In each pole of a breaker, a lever must turn 68° and work the contact mechanism through a wire link. From its axis, a 3 mm axle passes through, which carries the driving arm and rests in this part; the shell, 18 mm wide, gives it bearings of 5.7 mm in both walls and a round pocket of 15 mm; the 1.5 mm link hooks in 5.5 mm from the axis, 82° from the lever, and can pull with 65 N. An arm drives the lever through a window 4.3 x 9.4 mm at a radius of 12.6 mm, and a torsion spring with 6.4 mm bore must sit round the hub and push the part to off. Its 0.4 mm wire ends in two legs, parallel at off, when the spring is already wound up, and 3.4 mm to either side of the axis: one pushes the part, the other rests on a 5.4 mm boss of the shell, 10.7 mm from the axis and, at off, 56° from the lever on the side away from the link. 120,000 are made a year, for use near switching arcs.

The part is a drum with a lever, moulded in one piece in glass-filled PA6 V0, as it must insulate, resist arc heat and carry the link.

Hubs of 5.6 mm, which draft narrows to 5.5 and 5.4 mm in the shell's two walls, run there and are 17.8 mm long in all, so the shell takes the load, with that of the arm, which the 3 mm axle brings into its 3.1 mm bore. The drum is 14.4 mm wide, 0.3 mm clear of its pocket all round. It is hollowed from one side, which makes room for the spring round the hub and avoids a thick lump of plastic. A notch takes the spring's leg.

The web that remains is 2.7 mm thick and holds the link in a 1.65 mm hole: 65 / (1.5 x 2.7) = 16 MPa. The lever is 4 x 9 mm, with 0.15 mm of play on each side in the arm's window, and ends 16 mm from the axis, so it stays engaged.

The part in build123d (millimetres):

```python
"""Toggle. About its axle, the lever upright."""

from math import asin, cos, degrees, radians, sin
from build123d import *

DRAFT = 0.5
CUT = Mode.SUBTRACT
SWING = 68
AXLE_D = 3
POLE = 18
PLATE_SCREWS = [(-19.7, 60.5), (19.7, 60.5)]
SCREW_BOSS = 5.4
TOGGLE = Vector(-9, 60.5)
LOW = 4.7
LATCH_Z = (1.3, 4.5)
LINK_Z = 6.3
CRANK = 5.5
CRANK_OFF = 42
LINK_D = 1.5
PLAY = 0.15
TORSION_WIRE = 0.4
TORSION_R = 3.4


def polar(radius, angle):
    return Vector(radius * cos(radians(angle)), radius * sin(radians(angle)))


TORSION_LEAN = degrees(asin((TORSION_R + TORSION_WIRE / 2 + SCREW_BOSS / 2) / (TOGGLE.X - PLATE_SCREWS[0][0])))


def rect(x0, x1, y0, y1, mode=Mode.ADD):
    with Locations(((x0 + x1) / 2, (y0 + y1) / 2)):
        return Rectangle(abs(x1 - x0), abs(y1 - y0), mode=mode)


def box(x0, x1, y0, y1, z0, z1, mode=Mode.ADD):
    with Locations(((x0 + x1) / 2, (y0 + y1) / 2, (z0 + z1) / 2)):
        Box(abs(x1 - x0), abs(y1 - y0), abs(z1 - z0), mode=mode)


def rods(d, z0, z1, *centres, mode=Mode.ADD):
    with Locations(*[Vector(c) + (0, 0, (z0 + z1) / 2) for c in centres or [(0, 0)]]):
        Cylinder(d / 2, abs(z1 - z0), mode=mode)


with BuildPart() as toggle:
    with BuildSketch():
        Circle(7.2)
        rect(-2, 2, 0, 16)
    extrude(amount=LATCH_Z[1], both=True, taper=DRAFT)
    with BuildSketch(Plane.XY.offset(1.8)):
        Circle(5.9)
    extrude(amount=-7, taper=-DRAFT, mode=CUT)
    for z in (-1, 1):
        with BuildSketch(Plane.XY.offset(3)):
            Circle(2.8)
        extrude(amount=z * (POLE / 2 - 0.1) - 3, taper=DRAFT)
    rods(AXLE_D + 0.1, -POLE, POLE, mode=CUT)
    rods(LINK_D + PLAY, -POLE, LINK_Z, polar(CRANK, CRANK_OFF - SWING / 2), mode=CUT)
    with Locations(Rot(0, 0, TORSION_LEAN - SWING / 2)):  # notch for the spring's leg
        box(-8, -3, -TORSION_R - TORSION_WIRE / 2, 1 - TORSION_R, -LOW, -2.4, CUT)

result = toggle.part
```
